A plunger switch tells a lift table's controls that the platform is down. This bracket holds it upright in front of a steel bulkhead, with its axis 95 mm from the bulkhead's face. The switch has a threaded neck, M14 x 1 and 17 mm long, on a body of 54 x 21 mm that hangs below; a 3 mm nut secures it from above. The lowered platform's underside comes within 40 mm of the level of the body's shoulder. The switch trips after 2 mm of travel, so the bracket may not give noticeably, even under a stray push of 200 N during service. The place is dusty but dry, and 30 are needed a year.

This is a short cantilever that must be stiff more than strong. A flat tongue of 6 mm S235, 44 mm wide, welded by its end to the bulkhead, bends by 0.3 mm under 200 N at 95 mm, with about 70 MPa at the weld. Against a trip travel of 2 mm that is acceptable, and no fold or rib is needed.

Six millimetres also suits the neck: plate and nut take 9 of its 17 mm, and the rest stands free above. The hole is 14.5 mm, a clearance hole, because the nut does the clamping. The free end is a half circle of 22 mm radius round the switch, so the sides run parallel and no corner sticks out into the well. One laser cut makes the whole part.

The model, in OpenSCAD:

```openscad
// Switch plate. Its origin is the switch.

$fn = 96;

WALL = 6;
WELL = [285, 1830];  // the open part, between the bulkheads
DECK_X = 380;
DECK_L = 1380;
JOIST = [50, 40, 4];
STRIKER_AT = [DECK_X + DECK_L - 0.5 * JOIST[0], 90];
DOWN_BUSH = [14, 17];

foot_w = 44;
high = WELL[1] - STRIKER_AT[0];
r = foot_w / 2;
hole = DOWN_BUSH[0] + 0.5;
thick = WALL;

linear_extrude(thick)
    difference() {
        union() {
            translate([-foot_w / 2, -high]) square([foot_w, high]);
            circle(r);
        }
        circle(d = hole);
    }
```
